- Holds the outer ring of a crossed roller bearing in a robot's elbow, and carries the lip seal in front of it.
- Datum: the front face of the elbow's barrel, 156 mm in diameter.
- The bearing (90 × 130 × 16) lies in a 130 mm bore, its front face 4 mm below the datum. The outer ring must be clamped without fail; the inner ring turns.
- Twelve M4 threads, 11 mm deep, on a 140 mm circle.
- The seal is 100 × 120 × 8 and runs on a 100 mm shaft.
- The forearm's rear face turns 9 mm above the datum.
- The forearm and its load tilt the bearing with about 110 N m; take twice that for emergency stops.
- Grease inside, welding dust outside.
- 1,000 arms a year, one in each.

Clamping comes first. A spigot of 129.95 mm enters the bearing's bore and is 4.3 mm long, while the outer ring lies only 4 mm down. A 0.3 mm gap therefore stays under the flange, and the screws always press on the bearing; face sealant fills the gap. A 110 mm bore right down to the bearing would let the spigot reach about 1 mm over the inner ring, all round: the rings of a crossed roller bearing part near the rollers' pitch circle, here about 112 mm across, and the shoulder on the outer ring should be no smaller than about 118 mm. The spigot's end is therefore relieved to 118 mm, 1 mm deep, and presses on the outer ring alone; above that the bore is 110 mm for 3 mm, as the seal's stop.

At 220 N m the most loaded screw sees 4 × 220 / (12 × 0.14) = 520 N, which is light work for an M4.

The flange is 150 mm across and 7.7 mm thick. With the gap it ends 8 mm above the barrel, 1 mm short of the turning forearm. For that reason the screw heads are sunk 4.2 mm. The seal's seat, 120 mm by 8 deep, opens to the front.

Every working surface is round, so the ring is turned from 6061 tube, then drilled and painted.

The model, in CadQuery:

```python
"""J4 bearing ring; J4 is the axis on which the forearm rolls. z = 247 on the barrel's front face, the forearm toward +z."""

import cadquery as cq

CLAMP_GAP = 0.3  # left under a flange, so that its screws clamp even the narrowest bearing ring; face sealant fills it
CLEAR = {4: 4.5}
LEAD_IN = 0.5

CRB9016 = (90, 130, 16)
SEAL_100 = (100, 120, 8)
BARREL_FRONT = 247

START, TOP = 243, 255
SPIGOT_R = (CRB9016[1] - 0.05) / 2
FLANGE_R = 150 / 2
FLANGE_Z = BARREL_FRONT + CLAMP_GAP
# The spigot's end is relieved to 118, to keep off the bearing's inner ring; the 110 bore above it stops the seal
RELIEF_R, RELIEF_Z = 118 / 2, 244
RELIEF_EDGE = (RELIEF_Z - START) / 3
BORE_R = 110 / 2
SEAL_R, SEAL_Z = SEAL_100[1] / 2, TOP - SEAL_100[2]

# Half section (radius, z), with every outer corner chamfered
outside = [
    (SPIGOT_R - LEAD_IN, START),
    (SPIGOT_R, START + LEAD_IN),
    (SPIGOT_R, FLANGE_Z),
    (FLANGE_R - LEAD_IN, FLANGE_Z),
    (FLANGE_R, FLANGE_Z + LEAD_IN),
    (FLANGE_R, TOP - LEAD_IN),
    (FLANGE_R - LEAD_IN, TOP),
]
inside = [
    (SEAL_R + LEAD_IN, TOP),
    (SEAL_R, TOP - LEAD_IN),
    (SEAL_R, SEAL_Z),
    (BORE_R + LEAD_IN, SEAL_Z),
    (BORE_R, SEAL_Z - LEAD_IN),
    (BORE_R, RELIEF_Z + LEAD_IN),
    (BORE_R + LEAD_IN, RELIEF_Z),
    (RELIEF_R, RELIEF_Z),
    (RELIEF_R, START + RELIEF_EDGE),
    (RELIEF_R + RELIEF_EDGE, START),
]

ring = cq.Workplane("XZ").polyline(outside + inside).close().revolve(360, (0, 0), (0, 1))

# Clearance holes for M4 screws, their heads sunk into the flange
result = (
    ring.copyWorkplane(cq.Workplane("XY", origin=(0, 0, TOP)))
    .polarArray(140 / 2, 0, 360, 12)
    .cboreHole(CLEAR[4], 7.5, 4.2)
)
```
